Worn on the forearm, this part houses the radio board of a data glove above a battery, and closes on a floor 59.7 x 51 mm, which lies 18 mm below its top face, carries the strap and has screws at (-28.5, ±21) and (21, ±21), in bosses that rise 1.5 mm into the shell. From the middle of the top face, x towards the elbow, a round socket with an M9 thread, 8.2 mm flats and a 12 mm inner flange faces the hand at x = -19.5, its axis 1 mm below the face, and takes a plug 11.1 mm across; the board's top is at -7.8 mm, with screws at (-14, 20.3), (12.5, 20.3) and (12.5, -19.8), lamps at x = 14.3 (y = ±2.6, ±7.8) and at (2, 21), a 6.5 mm button at (22, 0), and a USB-C port in the +y side at x = -5.3, 6.15 mm down. It is used indoors at 0 to 40 °C, and 200 are required annually.

The socket shapes this case. Its 12 mm flange reaches 7 mm below the top face, only 0.8 mm above the board, so it cannot sit lower. Its upper half therefore goes into a hump 7 mm high, and the plug lies in a trough 7.2 mm deep that runs out to the front edge. The wall is 2.5 mm thick at the socket, and the hole has flats that keep it from turning.

Most other walls are 1.5 mm. The rear wall slopes inward to meet the shorter floor.

Seven 5 mm bosses hang from the top, three for the board and four for the floor. All take thread-forming screws from below, so the top stays free of screws. Holes for lamps and button go straight through, and the USB opening has a shallow recess for the plug's moulded body.

PA12 powder printing forms hump, trough and bosses without a mould, which 200 a year would hardly repay.

The part in build123d (millimetres):

```python
"""Module shell."""

from build123d import *

LEAD_IN = 0.3
M2 = (2, 6)
CASE_SCREW = (2, 8)
M2_PILOT = 1.6
BOSS_D = 5
MODULE_L, MODULE_W, MODULE_H, MODULE_UNDERCUT, MODULE_R, SHELL, MODULE_FLOOR = 66, 51, 20, 7, 3.5, 1.5, 2
HUMP_X0, HUMP_X1, HUMP_W, HUMP_H = -19.5, 10, 22, 7
TROUGH_W, TROUGH_FLOOR_W, TROUGH_DEPTH = 28.5, 13, 7.2
PLUG_Z = -1
SOCKET_THREAD = 9
SOCKET_FLATS = 8.2
SOCKET_WALL = 2.5
LAMPS, STATUS_LAMP, LAMP_D = [(14.3, 5.2 * (k - 1.5)) for k in range(4)], (2, 21), 2.4
BUTTON_X = 22
BUTTON_D = 6.5
RADIO_T = 1
RADIO_Z = -8.8
RADIO_HOLES = [(-14, 20.3), (12.5, -19.8), (12.5, 20.3)]  # the screws' heads lie beside the cell
FLOOR_SCREWS = [(x, y) for x in (-28.5, 21) for y in (-21, 21)]
USB_X, USB_W, USB_H, USB_RECESS = -5.3, 9.5, 3.8, 0.6  # USB-C


def outline(points, radius=0):
    with BuildSketch() as face:
        with BuildLine():
            Polyline(*points, close=True)
        make_face()
        if radius:
            fillet(face.vertices(), radius)
    return face.sketch


def panel(z, x0, x1, y0, y1, radius=0):
    return Pos(Z=z) * outline([(x0, y0), (x1, y0), (x1, y1), (x0, y1)], radius)


def discs(z, d, places=((0, 0),)):
    with BuildSketch() as face:
        with Locations(*places):
            Circle(d / 2)
    return Pos(Z=z) * face.sketch


def turned(*profile):
    """A solid of revolution about Z from its (r, z) outline."""
    with BuildPart() as part:
        revolve(Plane.XZ * outline(profile), Axis.Z)
    return part.part


def pilot(d, depth):
    """A blind hole from z = 0 down, in which a screw forms its thread."""
    r = d / 2
    return turned((0, 0), (r + LEAD_IN, 0), (r, -LEAD_IN), (r, -depth), (0, -depth - 0.6 * r))


def rims(part, *levels):
    """The edges that lie flat at these heights."""
    return [e for e in part.edges() if any(all(abs((e @ t).Z - z) < 0.001 for t in (0, 0.3, 1)) for z in levels)]


SOCKET = Pos(HUMP_X0, 0, PLUG_Z) * Rot(Y=-90)  # Z points out of the socket
SEAM_Z, RADIO_TOP = MODULE_FLOOR - MODULE_H, RADIO_Z + RADIO_T
RADIO_PILOTS = [Pos(x, y, RADIO_TOP) * Rot(X=180) for x, y in RADIO_HOLES]
FLOOR_PILOTS = [Pos(x, y, SEAM_Z + 1.5) * Rot(X=180) for x, y in FLOOR_SCREWS]


def module_section(z, less=0):
    rear = MODULE_L / 2 + MODULE_UNDERCUT * z / MODULE_H
    return panel(z, less - MODULE_L / 2, rear - less, less - MODULE_W / 2, MODULE_W / 2 - less, MODULE_R - less)


def module_body(less=0):
    """The case with its hump and the trough for the plug; with less, the room inside."""
    top, floor = TROUGH_W / 2 + 2 * less, TROUGH_FLOOR_W / 2 + less / 2
    with BuildPart() as hump:
        section = outline([(less - HUMP_W / 2, -2), (HUMP_W / 2 - less, -2), (HUMP_W / 2 - less, HUMP_H - less), (less - HUMP_W / 2, HUMP_H - less)])
        extrude(Pos(X=HUMP_X0 + less) * (Plane.YZ * section), HUMP_X1 - HUMP_X0 - 2 * less)
        fillet(hump.edges().filter_by(Axis.X).group_by(Axis.Z)[-1], HUMP_H - less - 0.2)
        fillet([e for e in hump.faces().sort_by(Axis.X)[-1].edges() if e.center().Z > -1.9], 4 - less)
    with BuildPart() as part:
        loft([module_section(SEAM_Z, less), module_section(-less, less)])
        if not less:
            fillet(rims(part, 0), 1.2)
        add(hump.part)
        trough = outline([(-top, 0), (-floor, -TROUGH_DEPTH - less), (floor, -TROUGH_DEPTH - less), (top, 0)])
        extrude(Pos(X=HUMP_X0 + less) * (Plane.YZ * trough), -MODULE_L / 2, mode=Mode.SUBTRACT)
    return part.part


def socket_section(more=0):
    with BuildSketch() as face:
        Circle((SOCKET_THREAD + more) / 2)
        Rectangle(2 * SOCKET_THREAD, SOCKET_FLATS + more, mode=Mode.INTERSECT)
    return face.sketch


usb = Pos(USB_X, MODULE_W / 2, RADIO_TOP + 1.65) * Rot(X=90)
with BuildPart() as part:
    add(module_body())
    add(module_body(SHELL), mode=Mode.SUBTRACT)
    for places, z in ((RADIO_HOLES, RADIO_TOP), (FLOOR_SCREWS, SEAM_Z + 1.5)):
        extrude(discs(z, BOSS_D, places), -z - 1)
    for places, (_, length) in ((RADIO_PILOTS, M2), (FLOOR_PILOTS, CASE_SCREW)):
        for place in places:
            add(place * pilot(M2_PILOT, length - 0.2), mode=Mode.SUBTRACT)
    extrude(SOCKET * discs(-SHELL, 13.4, [(0.6, 0)]), SHELL - SOCKET_WALL)
    extrude(SOCKET * socket_section(0.4), -SOCKET_WALL, mode=Mode.SUBTRACT)
    extrude(discs(0, LAMP_D + 0.6, [*LAMPS, STATUS_LAMP]), -SHELL, mode=Mode.SUBTRACT)
    extrude(discs(0, BUTTON_D + 0.5, [(BUTTON_X, 0)]), -SHELL, mode=Mode.SUBTRACT)
    extrude(usb * panel(0, -USB_W / 2, USB_W / 2, -USB_H / 2, USB_H / 2, 1.5), SHELL, mode=Mode.SUBTRACT)
    extrude(usb * panel(0, -6.4, 6.4, -3.4, 3.4, 2.5), USB_RECESS, mode=Mode.SUBTRACT)  # for the plug's overmould

result = part.part
```
